Please design the roof of a bench-top resin printer's cabinet. Coordinates in mm: x from the middle, y backwards from mid-depth, z up from the bench.

- The top of the cabinet is at z 895. At each side the roof lies on a ledge at z 893, from x 258 to 277 and y -133 to 178. Each ledge has 3.4 mm through-holes at x 265 and y -102.5, -22.5, 67.5 and 147.5, reached from below.
- Posts and rear corners bound it at x ±277. The rear corners turn down at the back with a 34 mm outside radius, to the rear plane at y 223.5, and the roof must follow them.
- The back panel's outer face is at y 221 and its top edge at z 861. Screw heads below it need the space under z 850.
- The door's rear face is at y -180.5.

It carries only its own weight, but hands wipe it and no fastener may show on top. We build 300 a year.

At 300 a year a press tool isn't worth having, so the roof is one laser-cut blank of 2 mm 5052 aluminium, rolled and bent, then powder coated. The 2 mm brings its face from the ledge at z 893 flush with the cabinet top.

It is 553.4 mm wide, which leaves 0.3 mm to the neighbours on each side. At the back it bends with a 34 mm outside radius to match the corners, and runs down to z 855. There it laps the back panel by 6 mm, 0.5 mm clear of its face, and stays above the screw heads.

At the front a lip turns down 11 mm. It stiffens the free edge and leaves 2 mm to the door.

Eight 3 mm holes over the ledge holes take self-clinching studs, whose heads lie flush under the paint. The nuts go on from below, so the top stays plain.

The model, in build123d:

```python
"""Roof."""

import math
from build123d import *

RIGHT = (1, 0, 0)
BACK = (0, 1, 0)
UP = (0, 0, 1)
DOWN = (0, 0, -1)
SIDES = (1, -1)
WIDTH, DEPTH, HEIGHT = 622, 447, 895
EDGE_R = 34
SEAM = 0.3
SIDE_X, FRONT_Y, BACK_Y = WIDTH / 2, -DEPTH / 2, DEPTH / 2
FLAT_X = SIDE_X - EDGE_R
CORNER_DEPTH = 45
JAMB_Y, REAR_Y = FRONT_Y + CORNER_DEPTH, BACK_Y - CORNER_DEPTH
JAMB_BACK_Y = JAMB_Y + 45  # depth of the front posts
ROOF_LIP_Z = HEIGHT - 11
EAVE_Z = HEIGHT - EDGE_R
SHEET = 2
MID_Y = (JAMB_BACK_Y + REAR_Y) / 2
ROOF_STUDS = [(s * 265, MID_Y + dy) for s in SIDES for dy in (-125, -45, 45, 125)]
CUT = Mode.SUBTRACT
ON_BASE = (Align.CENTER, Align.CENTER, Align.MIN)


def span(middle, size):
    return middle - size / 2, middle + size / 2


def facing(point, way):
    """A place at point whose z axis looks along way."""
    return Plane(point, x_dir=BACK if way[0] else RIGHT, z_dir=way).location


def outline(corners):
    """A sketch through corners (u, v), or (u, v, radius) where they are rounded."""
    points = [Vector(c[0], c[1]) for c in corners]
    bends = []
    for k, (corner, point) in enumerate(zip(corners, points)):
        radius = corner[2] if len(corner) > 2 else 0
        a, b = (points[k - 1] - point).normalized(), (points[(k + 1) % len(points)] - point).normalized()
        half = math.radians(a.get_angle(b)) / 2
        reach = radius / math.tan(half)
        bends.append((point + a * reach, point + (a + b).normalized() * (radius / math.sin(half) - radius) if radius else None, point + b * reach))
    with BuildSketch(mode=Mode.PRIVATE) as sketch:
        with BuildLine():
            for k, (start, middle, end) in enumerate(bends):
                if (start - bends[k - 1][2]).length > 1e-6:
                    Line(bends[k - 1][2], start)
                if middle is not None:
                    ThreePointArc(start, middle, end)
        make_face()
    return sketch.sketch


def prism(axis, ends, section, mode=Mode.ADD):
    """Extrudes a sketch or corners between two ends on an axis. The section lies in y, z for X; x, z for Y; x, y for Z."""
    low, high = sorted(ends)
    plane, way = {"X": (Plane.YZ.offset(low), RIGHT), "Y": (Plane.XZ.offset(-low), BACK), "Z": (Plane.XY.offset(low), UP)}[axis]
    extrude(plane * (outline(section) if isinstance(section, list) else section), high - low, dir=way, mode=mode)


def rods(points, way, d, length, mode=Mode.ADD):
    with Locations(*[facing(point, way) for point in points]):
        Cylinder(d / 2, length, align=ON_BASE, mode=mode)


def bores(points, way, d, depth):
    rods(points, way, d, depth, CUT)


def folded(path, t):
    """The section of a sheet whose middle follows path; inside radius t, or a corner's third number."""
    points = [Vector(p[0], p[1]) for p in path]
    ways = [(b - a).normalized() for a, b in zip(points, points[1:])]
    sides = {1: [], -1: []}
    for k, point in enumerate(points):
        a, b = ways[max(k - 1, 0)], ways[min(k, len(ways) - 1)]
        across = Vector(-(a + b).Y, (a + b).X) / (1 + a.dot(b))
        turn, radius = a.cross(b).Z, path[k][2] if len(path[k]) > 2 else t
        for side, corners in sides.items():
            corner = point + across * (side * t / 2)
            corners.append((corner.X, corner.Y, 0 if abs(turn) < 1e-9 else radius + t * (turn * side < 0)))
    return sides[1] + sides[-1][::-1]


mid = SHEET / 2
with BuildPart() as roof:
    prism("X", span(0, 2 * (FLAT_X - SEAM)), folded([(JAMB_Y + mid, ROOF_LIP_Z), (JAMB_Y + mid, HEIGHT - mid), (BACK_Y - mid, HEIGHT - mid, EDGE_R - SHEET), (BACK_Y - mid, EAVE_Z - 6)], SHEET))
    bores([(x, y, HEIGHT) for x, y in ROOF_STUDS], DOWN, 3, SHEET)

result = roof.part
```
